- Datum: the auger's axis. The part closes the driven end of a dredging hood and holds the auger's motor.
- Motor cup: a tube 108 across passes through. Its 10 mm flange lies on the outside, with four M8 x 20 screws on a 140 circle, 35° above and below the horizontal at front and rear. The motor must be free to settle in line before they are tightened.
- Hood: its top is 106 above and its back 340 behind. A sloping front lip ends about 103 ahead and 75 above.
- The outermost blades have a radius of 85 and reach to about 172 from the pipe's centre plane. They must touch the wall of a 1.5 m pipe before this part does; its inner face is 180 from the pipe's centre plane.
- Load: 280 N m of motor torque.
- Abrasive sludge. 30 a year.

The motor's screws need threads here, and the inside must stay smooth beside the turning blades, so nuts are out. A 12 mm plate of S355 gives each M8 screw 10 mm of thread. The torque puts 280 / (4 × 0.07) = 1 kN on each.

The opening is 109 for the 108 cup. That half millimetre all round lets the motor find its line before the screws are tightened.

Below the axis the plate reaches only 66 down, 19 less than the outermost blades. The pipe's wall rises about 5 mm between those blades and the plate's outer face, so the blades touch first. This leaves 11.5 mm of metal under the opening; lobes at front and rear surround the lower screws. The upper edge follows the hood and its lip for welding. It is laser-cut flat, and tapped after welding.

CAD program (CadQuery, mm):

```python
"""Drive hood side."""

import math
import cadquery as cq

SIDES = (-1, 1)
HOOD_X0 = 1490
HOOD_Z = 205
DRIVE_SIDE_T = 12
AUGER_X = 1830
AUGER_Z = 99
CUP_D = 108
CUP_PCD = 140
CUP_EAR_ANGLE = 35


def polar(r, angle):
    return r * math.cos(math.radians(angle)), r * math.sin(math.radians(angle))


def tight_outline(*rounds):
    """An outline drawn tight round circles (x, y, radius), anticlockwise; (x, y) is a corner."""
    rounds = [(*r, 0)[:3] for r in rounds]
    pairs = list(zip(rounds, rounds[1:] + rounds[:1]))
    ways = [math.degrees(math.atan2(b[1] - a[1], b[0] - a[0]) - math.acos((a[2] - b[2]) / math.dist(a[:2], b[:2]))) for a, b in pairs]

    def rim(c, way):
        x, y = polar(c[2], way)
        return c[0] + x, c[1] + y

    outline = cq.Workplane("XY").moveTo(*rim(rounds[0], ways[-1]))
    for (a, b), before, way in zip(pairs, ways[-1:] + ways, ways):
        if a[2]:
            outline = outline.threePointArc(rim(a, before + (way - before) % 360 / 2), rim(a, way))
        outline = outline.lineTo(*rim(b, way))
    return outline.close()


CUP_SCREWS = [polar(CUP_PCD / 2, turn + way * CUP_EAR_ANGLE) for turn in (0, 180) for way in SIDES]


def hood_side_outline():
    """Straight down it stays 19 inside the outermost blades' circle, so that they meet a pipe's wall first."""
    back, top = HOOD_X0 - AUGER_X, HOOD_Z - AUGER_Z
    return tight_outline((back, top - 25), (-80, -40, 24), (0, 0, 66), (50, -38, 22), (96, 72, 10), (72, top - 10, 10), (back, top))


result = (
    hood_side_outline()
    .extrude(DRIVE_SIDE_T)
    .faces(">Z")
    .workplane(origin=(0, 0, 0))
    .hole(CUP_D + 1)
    .faces(">Z")
    .workplane(origin=(0, 0, 0))
    .pushPoints(CUP_SCREWS)
    .hole(8)
)
```
